An air cylinder's two end caps are pulled onto its barrel at four corners; this part carries the tension at one corner.

- Nuts: an M8 nut bears on each cap, their seats 126.9 mm apart and facing outward. Each nut has 18.9 mm of thread, counted from its seat.
- The outer 9.5 mm of that thread belongs to a mounting screw, and must stay free even if one nut is run on too far.
- Passage: 8.4 mm holes in the caps; the 68 mm barrel's axis is 39.6 mm away.
- Load: 8.75 kN from tightening. Air tries to part the caps with 1.17 kN per corner at proof pressure, and up to 2.6 kN in a hard stop.
- Indoor factory air.
- 120,000 a year.

At 120,000 a year this should be wire, not machined bar: C45 cut to length, its ends reduced and thread-rolled, then zinc plated against rust.

An 8 mm rod suits the M8 nuts and passes the barrel with 1.6 mm to spare. Tightening puts 8,750 / 36.6 = 239 MPa on the thread's stress area.

The length is the distance between seats plus one diameter of thread in each nut: 126.9 + 2 × 8 = 142.9 mm. Each end is threaded for only 9.4 mm. That is the nut's 18.9 mm less the 9.5 mm owed to the mounting screw, so a nut run too far stops at the end of the thread with the screw's share still free. Chamfers of 0.5 mm start the nuts.

The model, in CadQuery:

```python
"""Tie rod."""

import cadquery as cq

STROKE = 75
TRAVEL = STROKE + 0.5  # the middle of the stroke's tolerance, +1/0
EDGE = 0.5
CAP_T = 27.5
WELL_DEPTH = 22.5
SPIGOT_H = 6
PISTON_W = 27
TIE_D = 8
TIE_ENGAGED = 8
BUMPER_T = 1.2
BARREL_L = TRAVEL + PISTON_W + 2 * (SPIGOT_H + BUMPER_T)
BODY_L = BARREL_L + 2 * CAP_T
TIE_L = BODY_L - 2 * (WELL_DEPTH - TIE_ENGAGED)

result = (
    cq.Workplane("XY")
    .circle(TIE_D / 2)
    .extrude(TIE_L)
    .faces("<Z or >Z")
    .edges()
    .chamfer(EDGE)
)
```
